This gear wheel turns the shaft of a transfer switch by half a turn, back and forth. It lives in a 20 mm gap between two plastic cases. Distances are from the front case's face.

- Driven by a pinion of module 2 with 17 teeth, from −1 to 13 mm, on a centre distance of 89.4 mm. The ratio is 72:17.
- Torque at the wheel: 89 N m rated, 143 N m peak.
- It sits on a 12 mm square steel shaft, which slides in during assembly.
- Each case has a bearing hole, which its draft opens from 24.2 mm at the inner end to 24.4 mm at the face. It is free to a depth of 3.2 mm; the wheel has to centre the shaft there.
- A switch cam of 29.94 mm bore and 8.8 mm width is pressed on behind the teeth, up to 0.2 mm from the rear case. An M5 set screw through the cam locks cam and wheel to the shaft.
- Screw heads stand out of the rear case as far as 11.8 mm.
- 500 a year.

The wheel does three jobs: gear, bearing and seat for the cam. One turned piece keeps all three concentric.

The teeth are 10 mm wide, from 1 to 11 mm, so they clear the front case by 1 mm and the screw heads by 0.8. The peak of 143 N m on a 72 mm pitch radius is 2 kN at the tooth. With a form factor of 0.43 the root sees 2000 / (10 × 2 × 0.43), about 230 MPa, which calls for an alloy steel such as 42CrMo4.

A 30 mm boss fills the gap but for 0.2 mm at each end, which sets the end play. Behind the teeth it carries the cam, and there it has the M5 thread. Beyond it a 24 mm journal reaches 3 mm into each case.

The 12.1 mm square bore is broached. At its corners the journal still has 3.4 mm of wall. The teeth are hobbed after turning, and the wheel is blackened.

The model, in build123d:

```python
"""Main wheel. Runs between the two cases, with a journal in each.
Its axis is y; the front case's face, from which the brief's distances count, lies at y = 116."""

from math import acos, cos, degrees, pi, radians, sin, tan
from build123d import *

FIT = 0.2
DECK_D = 116
DECK_GAP = 20
CASE_WALL = 3
SHAFT_SQ = 12
HUB_D = 24
HUB_SQ = SHAFT_SQ + 0.1
SET_SCREW_Y = 131.5
BOSS_D = 30
WHEEL_M = 2
WHEEL_TEETH = 72
WHEEL_YS = (117, 127)
BACKLASH = 0.05
CUT = Mode.SUBTRACT
PLANES = {"x": Plane.YZ, "y": Plane.XZ, "z": Plane.XY}  # sketch axes: (y, z), (x, z), (x, y)
CENTRE = [(0, 0)]


def both(size):
    return (-size, size)


def polar(radius, angle):
    return (radius * cos(radians(angle)), radius * sin(radians(angle)))


def discs(d, at=CENTRE, bore=0):
    with BuildSketch() as sketch:
        with Locations(*at):
            Circle(d / 2)
            if bore:
                Circle(bore / 2, mode=CUT)
    return sketch.sketch


def rects(w, h, at=CENTRE, r=0):
    with BuildSketch() as sketch:
        with Locations(*at):
            RectangleRounded(w, h, r) if r else Rectangle(w, h)
    return sketch.sketch


def gear(module, teeth, shift=0):
    """Involute teeth of 20 degrees, with one tooth on the first axis."""
    pitch = module * teeth / 2
    base, root, tip = pitch * cos(radians(20)), pitch + (shift - 1.25) * module, pitch + (shift + 1) * module
    involute = lambda r: tan(acos(base / r)) - acos(base / r)
    half = lambda r: degrees((pi / 2 + 2 * shift * tan(radians(20)) - BACKLASH) / teeth + involute(pitch) - involute(max(r, base)))
    low = max(root, base)
    radii = [low + (tip - low) * share for share in (0, 0.15, 0.4, 0.7, 1)]
    with BuildSketch() as sketch:
        with BuildLine():
            for k in range(teeth):
                at, step = 360 * k / teeth, 360 / teeth
                for side in both(1):
                    Spline(*[polar(r, at + side * half(r)) for r in radii])
                    if root < base:
                        Line(polar(root, at + side * half(root)), polar(base, at + side * half(base)))
                ThreePointArc(polar(tip, at - half(tip)), polar(tip, at), polar(tip, at + half(tip)))
                ThreePointArc(polar(root, at + half(root)), polar(root, at + step / 2), polar(root, at + step - half(root)))
        make_face()
    return sketch.sketch


def pad(axis, span, sketch, draft=0, mode=Mode.ADD):
    """Extrudes a sketch along an axis over span into the open part; with draft it narrows toward the span's end (widens, if negative)."""
    plane = PLANES[axis]
    start, end = (-s if axis == "y" else s for s in span)
    if draft:
        prisms = [Solid.extrude(face, (0, 0, abs(end - start))) for face in sketch.faces()]
        solids = [prism.draft(prism.faces().sort_by(Axis.Z)[1:-1], Plane.XY, draft) for prism in prisms]
        add([plane.offset(start).location * (s if end > start else s.mirror(Plane.XY)) for s in solids], mode=mode)
    else:
        extrude(plane.offset(min(start, end)).location * sketch, abs(end - start), dir=plane.z_dir, clean=mode != CUT, mode=mode)


def cut(axis, span, sketch, draft=0):
    pad(axis, span, sketch, draft, CUT)


front, back = DECK_D, DECK_D + DECK_GAP
with BuildPart() as part:
    pad("y", WHEEL_YS, gear(WHEEL_M, WHEEL_TEETH))
    pad("y", (front + FIT, back - FIT), discs(BOSS_D))
    pad("y", (front - CASE_WALL, back + CASE_WALL), discs(HUB_D))
    cut("y", (front - CASE_WALL, back + CASE_WALL), rects(HUB_SQ, HUB_SQ))
    cut("z", (0, BOSS_D / 2), discs(5, [(0, SET_SCREW_Y)]))

result = part.part
```
